Two clamps on a repair stand's mast are shut by hand levers, which makes 40,000 levers a year. Each lever turns on a steel barrel nut, 10 mm across and 12 mm long, into which an M5 rod is screwed crosswise. It presses on a plastic saddle, 17 mm across and 3.5 mm thick, hollowed to a 12 mm radius. The rod passes through an 8 mm slot in the saddle, which lets the saddle slide 1.5 mm either way along the shut lever and follow the eccentric.

Shutting it must draw the rod by at least 1 mm and leave 1 kN in it. The shut lever must stay shut by itself, and the open one must come to a stop. Closing should take less than 100 N, but a rough user may pull 150 N at the tip. Expect rain, and gloved hands.

The lever needs an eccentric, a slot and a curved blade in one strong piece, at a volume that pays for a die. I cast it in aluminium A380 and paint it.

The eccentric has a 9.5 mm radius and 2 mm of throw. Over a 90° swing it goes 10° past its peak, and there a flat heel lands on the saddle's rim. The rod's tension then holds the lever shut. A fan-shaped slot, 5.4 mm wide, lets the rod pass, and its end stops the open lever.

The blade is 14 mm wide and reaches 70 mm from the pivot, with its tip curled inward. It thickens from 6.5 to about 8.5 mm toward the root and joins the heel with a 10 mm radius. There, 150 N × 49 mm gives about 46 MPa.

A pin on the slot's slide cores the thick root, which would otherwise be porous. The pivot bore is cast small, then drilled and reamed to 10.1 mm.

The model, in CadQuery:

```python
"""Cam lever. Turns about z; its rod runs toward -x. When shut, the eccentric stands CAM_OVER past its peak and a flat heel lies on the saddle's rim."""

from math import cos, radians, sin, sqrt, tan
import cadquery as cq

DRAFT, CORE_DRAFT = 1, 0.5
SMALL = 5
EAR_Y = 15
CAM_R, CAM_THROW, CAM_OVER, CAM_SWING, CAM_HEEL = 9.5, 2, 10, 90, 9  # the eccentric
LEVER_L = 70
LEVER_W = 14
LEVER_T = 6.5
LEVER_CURL = 11
LEVER_WEB_X, LEVER_FILLET, LEVER_BLEND = -0.5, 10, 40  # the blade thickens toward its root on the inner side
LEVER_SLOT, LEVER_BORE, LEVER_CORE = 5.4, 10.1, 9.8
ROOT_CORE_D, ROOT_CORE_L = 4.8, 10
SADDLE_T = 3.5
SADDLE_FLOOR = 2
SADDLE_R = 12
CAM_REACH = SADDLE_R + CAM_THROW * cos(radians(CAM_OVER)) - sqrt((SADDLE_R - CAM_R) ** 2 - (CAM_THROW * sin(radians(CAM_OVER))) ** 2)
CAM_Y = EAR_Y + SADDLE_FLOOR + CAM_REACH


def slope(depth, angle=CORE_DRAFT):
    return depth * tan(radians(angle))


def drafted(blank):
    """Half the lever's width, drawn up with draft from the outline of a straight blank."""
    return blank.faces("<Z").wires().toPending().extrude(LEVER_W / 2, combine=False, taper=2 * DRAFT)


def rod_slot():
    """The fan that the rod sweeps in the lever; its far end stops the open lever."""
    angles = (-4, CAM_SWING / 2, CAM_SWING)
    tips = [(-LEVER_L * cos(radians(a)), -LEVER_L * sin(radians(a))) for a in angles]
    slot = cq.Workplane("XY").polyline([(0, 0), *tips]).close().extrude(LEVER_W, both=True)
    for angle in angles:
        rod = cq.Workplane("XY").box(LEVER_L, SMALL + 0.04, 2 * LEVER_W).translate((-LEVER_L / 2, 0, 0))
        slot = slot.union(rod.rotate((0, 0, 0), (0, 0, 1), angle))
    wide = LEVER_SLOT / 2 + slope(LEVER_L, 2 * DRAFT)
    narrow = LEVER_SLOT / 2 - slope(SMALL, 2 * DRAFT)
    slide = (
        cq.Workplane("YZ")
        .polyline([(-LEVER_L, -wide), (SMALL, -narrow), (SMALL, narrow), (-LEVER_L, wide)])
        .close()
        .extrude(1.5 * LEVER_L, both=True)
    )
    # a pin on the same slide cores the blade's root from within
    pin = cq.Solid.makeCone(
        ROOT_CORE_D / 2,
        ROOT_CORE_D / 2 - slope(ROOT_CORE_L, 3 * DRAFT),
        ROOT_CORE_L,
        cq.Vector(0, 0, 0),
        cq.Vector(0, 1, 0),
    )
    return slot.intersect(slide).union(cq.Workplane(obj=pin))


machined = True

centre = (-CAM_THROW * cos(radians(CAM_OVER)), -CAM_THROW * sin(radians(CAM_OVER)), 0)
rim = EAR_Y + SADDLE_T - CAM_Y - slope(LEVER_SLOT / 2, 2 * DRAFT)
root, heel = (LEVER_WEB_X, CAM_HEEL + 2), (rim, CAM_HEEL)

# the eccentric, the curled blade and its web
cam = cq.Workplane(cq.Plane(origin=centre, xDir=(1, 1, 0), normal=(0, 0, 1))).circle(CAM_R).extrude(LEVER_W / 2)
web = (
    cq.Workplane("XY")
    .polyline([(3, 0), (3, LEVER_L / 2), (LEVER_WEB_X, 0.6 * LEVER_L), (LEVER_WEB_X, 0)])
    .close()
    .extrude(LEVER_W / 2)
)
blade = (
    cq.Workplane("XY")
    .moveTo(3, 0)
    .threePointArc((3, LEVER_L / 2), (-LEVER_CURL, LEVER_L - LEVER_T / 2))
    .offset2D(LEVER_T / 2)
    .extrude(LEVER_W / 2)
    .union(cam)
    .union(web)
)
blade = blade.edges("|Z").filter(lambda e: 0 < e.Center().y < CAM_R + 1).fillet(4)
blade = blade.edges("|Z").filter(lambda e: LEVER_L / 2 < e.Center().y < 0.6 * LEVER_L).fillet(LEVER_BLEND)

# the flat heel and the root of the blade
foot = (
    cq.Workplane("XY")
    .polyline([(3, 0), (3, LEVER_L / 3), (LEVER_WEB_X, LEVER_L / 3), root, heel, (rim, 0)])
    .close()
    .extrude(LEVER_W / 2)
)
for corner, radius in ((root, LEVER_FILLET), (heel, 1)):
    foot = foot.edges(cq.selectors.NearestToPointSelector((*corner, LEVER_W / 4))).fillet(radius)

lever = drafted(blade).union(drafted(foot)).mirror("XY", union=True)
lever = lever.cut(rod_slot())
for z in (1, -1):
    core = cq.Solid.makeCone(
        LEVER_CORE / 2,
        LEVER_CORE / 2 - slope(LEVER_W / 2, 3 * DRAFT),
        LEVER_W / 2,
        cq.Vector(0, 0, z * LEVER_W / 2),
        cq.Vector(0, 0, -z),
    )
    lever = lever.cut(cq.Workplane(obj=core))
if machined:
    lever = lever.cut(cq.Workplane("XY").circle(LEVER_BORE / 2).extrude(LEVER_W, both=True))

result = lever
```
